We need a ring for the far end of a heavy swivel. It passes the lock nut's force to a tapered roller bearing, and a shaft seal runs on it.

Measure from the bearing cone's outer face:
- The journal is 99.97 mm in diameter and ends 36 mm out.
- The nut is M100 x 2, 130 mm across and 20 mm high. It turns with the shaft.
- The seal is 120 x 150 x 12 and stands still. It fills the first 12 mm, and its lip runs 3 to 6 mm out. The nut must not rub on it. It is already in its housing when the ring is pushed in from outside.

Preload and tilting moment together press on the ring with up to 60 kN (estimate). There is grease inside and shop dust outside. We build 120 a year.

The seal fixes the rim at 120 mm. The length is the real choice. Below 12 mm the nut would rub on the seal, and above 16 mm it would stand past the shaft's end. I take 14 mm, which leaves 2 mm on both sides.

The bore is 100.1 mm, so the ring slides over the 99.97 mm journal by hand and the nut's force reaches the cone instead of being lost in a tight fit.

The narrowest face, at the cone, measures 116.5 to 101.1 mm after its chamfer and the rim's lead-in, or 2,600 mm2. 60 kN gives 23 MPa there, so strength does not decide the steel. I turn the ring from C45 and leave it bright, because the rim is a running face. The rim is then plunge-ground to Ra 0.2 to 0.8 µm, so that no turning spiral runs under the lip. The bore has 0.5 mm chamfers at both ends, and the rim has one of 1 mm at the nut's end.

That chamfer doesn't help the seal. The ring enters the lip with its cone end first, and a sharp corner there would cut the lip. So the rim has a lead-in at the cone's end, 2.5 mm long at 30 degrees to the axis. Its edges are rounded to 0.5 mm after the grinding, which would leave them sharp again. With its rounding it ends 0.4 mm short of the lip's place, so the lip runs on the full rim.

CAD program (build123d, mm):

```python
"""Main sleeve."""

from collections import namedtuple
from build123d import *

LEAD_IN = 1
Swivel = namedtuple("Swivel", "bore outer width gap collar nut_d nut_h pitch hole shoulder fillet")
LARGE = Swivel(100, 150, 32, 32, 120, 130, 20, 2, 50, 0, 8)  # 32020 and KMK 20
COLLAR_L = 14
LIP_LEAD_L, LIP_LEAD, LIP_LEAD_R = 2.5, 1.44, 0.5  # 30 degrees; it ends short of the seal's lip, which runs from 3


def outline(corners, plane=Plane.XY):
    """A sketch through corners (x, y) or (x, y, radius)."""
    points = [corner[:2] for corner in corners]
    clockwise = sum(a[0] * b[1] - b[0] * a[1] for a, b in zip(points, points[1:] + points[:1])) < 0
    with BuildSketch(plane) as sketch:
        Polygon(*(points[::-1] if clockwise else points), align=None)
        for x, y, radius in (corner for corner in corners if len(corner) == 3):
            fillet(sketch.vertices().sort_by_distance((x, y, 0))[0], radius)
    return sketch.sketch


def half_section(*corners, fillets=()):
    """The half section of a turned piece, through corners (diameter, z) or (diameter, z, chamfer); fillets are (diameter, z, radius)."""
    spots, points = [Vector(corner[0] / 2, corner[1]) for corner in corners], []
    for k, (corner, spot) in enumerate(zip(corners, spots)):
        neighbours = (spots[k - 1], spots[(k + 1) % len(spots)])
        points += [spot + (other - spot).normalized() * corner[2] for other in neighbours] if len(corner) == 3 else [spot]
    return outline([(point.X, point.Y, *[radius for d, z, radius in fillets if point == Vector(d / 2, z)]) for point in points], Plane.XZ)


def sleeve(size):
    """Passes the lock nut's preload to the cone, and is the seal's running face."""
    tip = size.collar - 2 * LIP_LEAD  # enters the seal first
    revolve(half_section((size.bore + 0.1, 0, 0.5), (tip, 0), (size.collar, LIP_LEAD_L), (size.collar, COLLAR_L, LEAD_IN), (size.bore + 0.1, COLLAR_L, 0.5),
                         fillets=[(tip, 0, LIP_LEAD_R), (size.collar, LIP_LEAD_L, LIP_LEAD_R)]), Axis.Z)


with BuildPart() as piece:
    sleeve(LARGE)

result = piece.part
```
